At the rear end of each lift arm sits the bearing housing on which the arm swings. We need 120 a year.

1. The arm is a box section 50 mm wide along the pin and 40 mm high. Its end can be cut to suit the housing.
2. A 25 mm pin passes through. It runs in two bushes of 25 mm bore, 28 mm outside and 25 mm length, each to sit 1 mm inside its end of the housing.
3. The lugs that hold the pin have inner faces 64 mm apart. They are welded, and either may stand up to 2 mm too far in.
4. The arm swings from 10 degrees down to 27 degrees up.
5. The lift ram can push with 35 kN, nearly along the arms, and two pivots share it.
6. The pivot must stay in line with the one at the rear end of the other arm in spite of welding heat.

A plain sleeve turned from 50 mm bright S355 bar does the job and welds well to the arm. It is 60 mm long: the 64 mm between the lugs, less 2 mm a side for their scatter. That takes both bushes with 8 mm between them.

The sleeve stands 5 mm proud of the arm on every side, above and below as well as at both ends, which leaves a ledge for a weld all round.

The 28 mm bore is finished after welding, in line with the other arm's rear pivot, because heat would pull a finished seat out of line. Chamfers of 0.8 mm lead the bushes in. Each pivot takes 17.5 kN, so the bushes see 17,500 / (2 x 25 x 25) = 14 MPa. The wall around them is 11 mm thick.

The part in FreeCAD (millimetres):

```python
"""Pivot boss."""

import FreeCAD as App
import Part
from FreeCAD import Vector

BOSS_OD = 50
BUSH_D = 28
LUG_GAP = 64
WELD_PLAY = 2  # a side, between a boss and its lugs
PIVOT_BOSS_L = LUG_GAP - 2 * WELD_PLAY


def spun(*profile):
    """Revolves a profile of (radius, z) about z."""
    points = [Vector(r, 0, z) for r, z in profile]
    section = Part.Face(Part.makePolygon(points + points[:1]))
    return section.revolve(Vector(0, 0, 0), Vector(0, 0, 1), 360)


def both_ends(*half):
    """A profile that is the same above and below z = 0."""
    return [*half, *[(r, -z) for r, z in half[::-1]]]


length = PIVOT_BOSS_L
seat = BUSH_D

sleeve = spun(*both_ends(
    (seat / 2, length / 2 - 0.8 - (BUSH_D - seat) / 2),
    (BUSH_D / 2 + 0.8, length / 2),
    (BOSS_OD / 2 - 1, length / 2),
    (BOSS_OD / 2, length / 2 - 1),
))

result = sleeve
Part.show(result)
```
